- Keeps a toy tank's gear shaft from wandering sideways; one sits at each end, outside the plastic rails that carry the shaft.
- Datum: the shaft's axis and the rail's outer face.
- Shaft: plain 2 mm steel wire, 178 rpm, running through a 2.2 mm hole in the rail and on past it by 17.7.
- A steel bracket on the same face comes within 2.5 of the shaft's axis.
- Sideways push from the worm drive: 0.6 N at most, with the motor stalled.
- The shaft may float 0.2 each way.
- Fitted by hand, after the rails are in place.
- 40,000 a year; cheap, no grease.

Only 0.6 N has to be held, so friction on the plain wire is enough and no screw or groove is needed. The collar is pressed on against a shim, which sets the 0.2 mm gap to the rail.

Its size comes from the bracket next door: 4.4 mm diameter leaves 0.3 mm. That gives about 1.1 mm of wall round the bore's corners. Three millimetres of length are enough to grip and to hold between two fingers.

The bore is a hexagon, 1.9 mm across the flats. The flats give way to the 2 mm shaft and the corners take up the plastic, so hand force will do and the wall isn't split. Both ends have a lead-in.

HDPE is soft enough for that and slides well on the rail without grease. A one degree taper outside lets it leave a simple mould.

The part in CadQuery (millimetres):

```python
"""Collar. Its axis is the shaft's; z = 0 is its wide end, which faces the rail from 0.2 mm away."""

import math

import cadquery as cq

DRAFT = 0.5
PLAY = 0.1
SHAFT_D = 2
LEAD_IN = 0.3
PRESS_D, PRESS_AF = 1.95, 1.9  # a round bore grips a knurl, a hexagonal one plain wire
COLLAR_D = 4.4
COLLAR_L = 3


def press_bore(length, through=True, knurled=False):
    """The bore that grips a 2 mm shaft, from z = 0, with its lead-ins.

    For plain wire it is a hexagon: its six flats are crush ribs that yield into the corners, so the hub isn't overstrained.
    """
    r, mouth = (PRESS_D if knurled else PRESS_AF - PLAY) / 2, SHAFT_D / 2 + LEAD_IN / 2
    far = [(r, length - LEAD_IN), (mouth, length)] if through else [(r, length)]
    bore = (
        cq.Workplane("XZ")
        .polyline([(0, 0), (mouth, 0), (r, LEAD_IN), *far, (0, length)])
        .close()
        .revolve(360, (0, 0, 0), (0, 1, 0))
    )
    if not knurled:
        bore = bore.union(cq.Workplane("XY").polygon(6, PRESS_AF / math.cos(math.pi / 6)).extrude(length))
    return bore


collar = (
    cq.Workplane("XY")
    .circle(COLLAR_D / 2)
    .extrude(COLLAR_L, taper=2 * DRAFT)
    .cut(press_bore(COLLAR_L))
)

result = collar
```
